Each drive motor on our robot needs a small fan blowing on its can. Design what holds the fan.

Datum: the motor's front face, and its axis. The can is 48 mm across and runs 70 mm back from that face. In front of the face stands an aluminium motor mount, 30 mm deep. One of its sides is flat, 29.5 mm from the axis, with two M3 threads on the centre line, 9 and 21 mm in front of the datum.

The fan is 40 mm square and 10 mm thick, weighs 17 g, and has a 37 mm opening and holes on a 32 mm square. The whole rides on a sprung wheel and gets knocked. There is room for 60 mm behind the datum and 25 mm either side of the centre line. Six a year.

The fan has to hang beside the can, while the only fixing is on the mount in front. A flat plate bridges that: 3 mm 6061-T6, laser-cut, 77 × 42 mm.

It lies on the mount's side, 29.5 mm from the axis, so it clears the 24 mm radius of the can by 5.5 mm without a bend. The fan's middle is 30 mm behind the motor's face, close to the middle of the can. A 37 mm hole matches the fan's opening.

Two 3.4 mm holes, 12 mm apart, take the screws into the mount; two are needed so that the plate can't turn. Four M3 threads sit on the 32 mm square, so the fan screws on without nuts in the narrow gap above the can.

Beside the opening only 2.5 mm of plate is left. The fan's own frame, screwed over it, stiffens that part.

CAD program (FreeCAD, mm):

```python
"""Fan plate. The origin is under the fan; x runs outward to the mount."""

import FreeCAD as App
import Part
from FreeCAD import Vector

SHEET = 3
CLEAR = {2: 2.4, 3: 3.4, 4: 4.5, 5: 5.5, 6: 6.6}
SIDES = (-1, 1)
MOUNT_DEPTH = 30
FAN_SIZE = 40
FAN_PITCH = 32
FAN_BORE = 37
FAN_SETBACK = 30
FAN_PLATE_SCREWS = (9, 21)  # from the motor's face


def through(shape, diameter, points, thickness):
    """Holes through a plate that lies evenly about z = 0."""
    return shape.cut([Part.makeCylinder(diameter / 2, thickness, Vector(x, y, -thickness / 2)) for x, y in points])


FAN_HOLES = [(x * FAN_PITCH / 2, y * FAN_PITCH / 2) for x in SIDES for y in SIDES]

half, end = FAN_SIZE / 2 + 1, FAN_SETBACK + MOUNT_DEPTH - 4
plate = Part.makeBox(end + half, 2 * half, SHEET, Vector(-half, -half, -SHEET / 2))
plate = plate.makeFillet(2, [e for e in plate.Edges if e.BoundBox.ZLength > SHEET / 2])
plate = through(plate, FAN_BORE, [(0, 0)], SHEET)
plate = through(plate, 3, FAN_HOLES, SHEET)
plate = through(plate, CLEAR[3], [(FAN_SETBACK + z, 0) for z in FAN_PLATE_SCREWS], SHEET)

result = plate
Part.show(result)
```
